The turning neck of a robot waiter needs a visible collar that carries the head, about 2 kg, and passes up to 4 Nm to it. Heights are above the chest's top, on the neck's axis. A driven flange, 72 mm across, ends at 46 mm; it has a 24 mm spigot, four M5 threads on a 60 mm circle, at 45 degrees to the fore-and-aft line, and, 21 mm ahead, an M6 thread for a travel-stop screw. Leads rise through the spigot. A 20 x 25 mm mast stands at 52 mm, 38 mm behind the axis, with M5 threads 14 mm apart across. The head's shell has a 110.6 mm bore and a 10.4 mm wide notch at the rear, where its wall lies about 13 to 17 mm up. On the chest, a 77 mm lip rises 12 mm, and screws with washers reach 48.5 mm from the axis. Drips must stay out. Sixty a year.

All main faces are round about one axis, so the collar is turned from 6061-T6 bar, drilled and painted, with the pilot and both faces of the web masked.

It is a cup turned upside down: 110 mm outside, 3 mm wall, 49.5 mm high, with a 6 mm web that fills the height between flange and mast. A 24 mm pilot centres it on the spigot and leaves the leads' way open. The skirt ends 2.5 mm above the chest, so it turns free. It overlaps the 12 mm lip by 9.5 mm, which sheds drips, and its 104 mm inside clears the screw heads.

Four 5.5 mm holes take the flange's screws, and a 6.6 mm hole lets the stop screw through. The mast is screwed from below. Those heads lie partly over the flange, so they are countersunk flush. At the rear, a radial hole 17.5 mm above the chest takes an M6 screw; its head stands out into the shell's notch and keys the head to the neck.

The model, in build123d:

```python
"""Neck collar, about the neck's axis. z = 0 is the skirt's lower edge, 2.5 mm above the chest's top; +x points to the rear.
CHEST_TOP, COLLAR_Z and HEAD_KEY_Z are heights above the floor."""

import math
from build123d import *

TRUNK_ROWS = [(250, -68, 182, 165), (330, -65, 181, 166), (410, -61, 187, 171), (490, -58, 204, 180), (570, -56, 225, 191),
              (650, -55, 247, 202), (730, -54, 269, 213), (800, -54, 286, 222), (850, -54, 295, 227), (885, -54, 298, 229)]
CHEST_RISE = 75
CHEST_TOP = TRUNK_ROWS[-1][0] + CHEST_RISE
HEAD_X = 160
NECK_X, COLLAR_D, COLLAR_Z, COLLAR_H, COLLAR_WALL, COLLAR_WEB = 122, 110, CHEST_TOP + 2.5, 49.5, 3, 6
HEAD_KEY_Z = 977.5
NECK_PCD = 60
NECK_PILOT_D = 24
LIMIT_R = 21
MAST_SCREW_PITCH = 14
CLEAR = {3: 3.4, 4: 4.5, 5: 5.5, 6: 6.6, 8: 9, 10: 11}
HIGH = (Align.CENTER, Align.CENTER, Align.MAX)
SIDES = (-1, 1)  # left, right
FLIP = Rot(180, 0, 0)


def facing(point, z_dir, x_dir=None):
    return Plane(point, x_dir=x_dir, z_dir=z_dir).location


def grid(dx, dy):
    return [(i * dx / 2, j * dy / 2) for i in SIDES for j in SIDES]


def pair(pitch):
    return [(0, side * pitch / 2) for side in SIDES]


def square_on(circle):
    return grid(circle / math.sqrt(2), circle / math.sqrt(2))


def bore(diameter, depth):
    Cylinder(diameter / 2, depth, align=HIGH, mode=Mode.SUBTRACT)


def countersunk(size, depth, sunk=0):
    """A clearance hole below each location, for an ISO 10642 screw whose head lies so far sunk."""
    radius = HEADS["ISO10642"][size][0] / 2 + sunk
    bore(CLEAR[size], depth)
    Cone(0, radius, radius, align=HIGH, mode=Mode.SUBTRACT)


def half_section(outline):
    """The face that a turned piece is revolved from; outline is (diameter, z) all round."""
    with BuildSketch(Plane.XZ) as section:
        with BuildLine():
            Polyline(*[(d / 2, z) for d, z in outline], close=True)
        make_face()
    return section.sketch


HEADS = {"ISO4762": {3: (5.5, 3), 4: (7, 4), 5: (8.5, 5), 6: (10, 6), 8: (13, 8)}, "ISO7380": {3: (5.7, 1.65), 4: (7.6, 2.2)},
         "ISO7045": {3: (5.6, 2.4)}, "TAPPING": {2.9: (5.5, 2.4), 3.5: (6.6, 2.9)},
         "ISO10642": {4: (8.96, 2.48), 5: (11.2, 3.1), 6: (13.44, 3.72), 8: (17.92, 4.96), 10: (22.4, 6.2)}}

inside, web = COLLAR_D - 2 * COLLAR_WALL, COLLAR_H - COLLAR_WEB
with BuildPart() as collar:
    revolve(half_section([(inside, 0), (COLLAR_D - 1, 0), (COLLAR_D, 0.5), (COLLAR_D, COLLAR_H - 1), (COLLAR_D - 2, COLLAR_H),
                          (NECK_PILOT_D, COLLAR_H), (NECK_PILOT_D, web + 0.5), (NECK_PILOT_D + 1, web), (inside, web)]), Axis.Z)
    with Locations(*square_on(NECK_PCD)):
        Hole(CLEAR[5] / 2)
    with Locations((-LIMIT_R, 0)):
        Hole(CLEAR[6] / 2)
    with Locations(facing((COLLAR_D / 2, 0, HEAD_KEY_Z - COLLAR_Z), (1, 0, 0))):
        bore(CLEAR[6], 2 * COLLAR_WALL)
    with Locations(Pos(HEAD_X - NECK_X, 0, web) * FLIP), Locations(*pair(MAST_SCREW_PITCH)):
        countersunk(5, COLLAR_WEB)

result = collar.part
```
